Inside a robot's elbow a 200 W servo motor of 1.5 kg drives a toothed belt and has to be held, and shifted to tension that belt, on two cast posts 14 mm across with M5 threads. Taking the motor's axis as datum, across and up, the posts stand at (2, 39) and (-42, -24) and the driven pulley's axis at (-48, 16); the motor has a 60 mm square flange 7 mm thick, a 50 mm pilot 3 mm high and four 5.5 mm holes on a 70 mm circle at 45°. The belt pulls with up to 130 N, needs 1.5 mm of adjustment either way and 4 mm more toward the driven pulley to be slipped on, and the motor with its mount goes in through an opening from -70 to 34 across and -34 to 48 up, with 15 mm corner radii; 300 a year.

A flat plate can join the motor's face to the posts, so I laser cut it from 5 mm mild steel. Five millimetres gives the M5 motor screws six turns of thread, and M5 × 12 screws through the 7 mm flange end flush with the far side.

The outline is a 60 mm wide body with one ear up to the first post and one out to the second. It spans -51 to 30 across and -32 to 47 up, so it passes the opening with the motor attached.

A 50.2 mm hole centres the motor on its pilot. The two slots are 5.5 mm wide and lie across. They let the plate move 1.5 mm away from the driven pulley and 5.5 mm toward it, which covers both tensioning and fitting the belt.

Two M5 screws at about 5 kN each hold some 1.2 kN by friction, against the belt's 130 N.

The part in build123d (millimetres):

```python
"""J4 motor plate."""

import math
from typing import NamedTuple
from build123d import *

X, Y, Z, O = Vector(1, 0, 0), Vector(0, 1, 0), Vector(0, 0, 1), Vector(0, 0, 0)
CUT = Mode.SUBTRACT
STOCK = 3  # a counterbore's cutter starts so far above the face
PITCH = {3: 0.5, 4: 0.7, 5: 0.8, 6: 1, 8: 1.25, 10: 1.5, 14: 2, 16: 2, 32: 1.5}
TAP_DRILL = {3: 2.5, 4: 3.3, 5: 4.2, 6: 5, 8: 6.8, 10: 8.5, 14: 12, 16: 14, 32: 30.5}
CLEAR = {3: 3.4, 4: 4.5, 5: 5.5, 6: 6.6, 8: 9, 10: 11, 14: 15.5, 16: 18}
SINK = {3: 6, 4: 8, 5: 10, 6: 11, 8: 15, 10: 26, 14: 37}  # M10 and M14 with their washers


def square_to(way, at=O):
    """The plane through at that faces way."""
    across = Y if abs(way.X) > 0.9 else X
    return Plane(at, x_dir=across - way * across.dot(way), z_dir=way)


def outline(points, plane=Plane.XY):
    """A sketch through corners (u, v), or (u, v, radius) where they are rounded."""
    face = Face(Wire.make_polygon([p[:2] for p in points]))
    for radius in sorted({p[2] for p in points if len(p) > 2}):
        spots = [Vector(p[:2]) for p in points if p[2:] == (radius,)]
        face = face.fillet_2d(radius, [v for v in face.vertices() if any((Vector(v) - s).length < 1e-6 for s in spots)])
    return plane * (face if face.normal_at().Z > 0 else -face)


def steps(*rings):
    """Profile corners for (diameter, from, to) rings, one after the other."""
    return [p for d, a, b in rings for p in ((d / 2, a), (d / 2, b))]


def circle(way, at, pcd, count, start=0):
    plane = square_to(way, at)
    return [plane.from_local_coords(Vector(pcd / 2, 0).rotate(Axis.Z, start + 360 * k / count)) for k in range(count)]


class Holes(NamedTuple):
    """Equal holes. way points out of the metal; thread is the tapped length; sink is the diameter and depth of a counterbore for the screw's head."""
    way: Vector
    at: list
    d: float
    depth: float
    blind: bool = False
    thread: float = 0
    sink: tuple = ()
    reamed: bool = False
    point: float = 140  # of the drill

    def profile(self):
        core = TAP_DRILL[self.d] if self.thread and self.blind else self.d
        rings = [(self.sink[0], STOCK, -self.sink[1])] if self.sink else []
        top = rings[0][2] if rings else 0.2
        rings += [(self.d, top, -self.thread), (core, -self.thread, -self.depth)] if core < self.d else [(self.d, top, -self.depth)]
        return [(0, rings[0][1]), *steps(*rings), (0, -self.depth - self.blind * core / 2 / math.tan(math.radians(self.point / 2)))]

    def cutters(self):
        one = Solid.revolve(outline(self.profile(), Plane.XZ), 360, Axis.Z)
        return [square_to(self.way, p) * one for p in self.at]

    def moved(self, by):
        return self._replace(at=[p + by for p in self.at])

    def heads(self):
        """Where the heads of their screws bear."""
        return [Location(square_to(self.way, p - self.way * (self.sink[1] if self.sink else 0))) for p in self.at]

    def threads(self):
        return [{"male": False, "d": self.d, "pitch": PITCH[self.d], "from": list(p), "to": list(p - self.way * self.thread)} for p in self.at]


def clear(way, at, size, depth, sink=0):
    return Holes(way, at, CLEAR[size], depth, sink=(SINK[size], sink) if sink else ())


def tapped(way, at, size, length, through=False):
    return Holes(way, at, size, length if through else length + 3 * PITCH[size], not through, length)


def machine(*features):
    """Cuts holes from the piece that is being built."""
    for feature in features:
        add(feature.cutters(), mode=CUT)


class Servo(NamedTuple):
    """A housed servo motor. Its flange face is z = 0, its shaft points to +z, and its leads leave toward +x."""
    side: float
    flange: float
    pilot: float
    pilot_l: float
    pcd: float
    screw: int
    shaft: float
    shaft_l: float
    shoulder: float  # of the shaft, from the flange
    key: float  # 0: a flat
    stator_l: float
    brake_l: float
    encoder_l: float
    end_screw: int = 0  # thread in the shaft's end
    ring: float = 0  # bore of the O-ring in the flange
    socket_rise: float = 0

    def bolts(self):
        return clear(-Z, circle(Z, -Z * self.flange, self.pcd, 4, 45), self.screw, self.flange)

    def taps(self, way, at, length, through=False):
        return tapped(way, circle(way, at, self.pcd, 4, 45), self.screw, length, through)

    def end_tap(self):
        return tapped(Z, [Z * self.shaft_l], self.end_screw, 21)

    def outlets(self):
        """The power socket, on the brake, and the encoder's."""
        back, out = self.stator_l + self.brake_l, self.side / 2 + self.socket_rise
        return Vector(out, 0, self.brake_l / 2 - back), Vector(out, 0, -back - self.encoder_l / 2)


SERVO_60 = Servo(60, 7, 50, 3, 70, 5, 14, 30, 3, 0, 62, 30, 24)
J4_MOTOR = Vector(66, 48, 114)
J4_PLATE_T = 5
J4_POSTS = [Vector(J4_MOTOR.X + J4_PLATE_T, y, z) for y, z in ((50, 153), (6, 90))]
J4_PLATE_TAPS = SERVO_60.taps(Z, Z * J4_PLATE_T, J4_PLATE_T, True)
TENSION = 3  # travel of a motor plate in its slots
J4_SLACK = 4  # more of it toward the driven pulley, to get the belt on


def j4_plate_blank():
    posts = [(p.Y - J4_MOTOR.Y, p.Z - J4_MOTOR.Z) for p in J4_POSTS]
    with BuildSketch() as blank:
        add(outline([(30, -32, 7), (30, 30, 7), (16, 30), (16, 47, 7), (-8, 47, 7), (-8, 30), (-30, 30, 7), (-30, -16), (-51, -16, 6), (-51, -32, 6)]))
        Circle(SERVO_60.pilot / 2 + 0.1, mode=CUT)
        with Locations(posts), Locations((J4_SLACK / 2, 0)):
            SlotCenterToCenter(TENSION + J4_SLACK, CLEAR[5], mode=CUT)
    return blank.sketch


with BuildPart() as plate:
    extrude(j4_plate_blank(), J4_PLATE_T)
    machine(J4_PLATE_TAPS)

result = plate.part
```
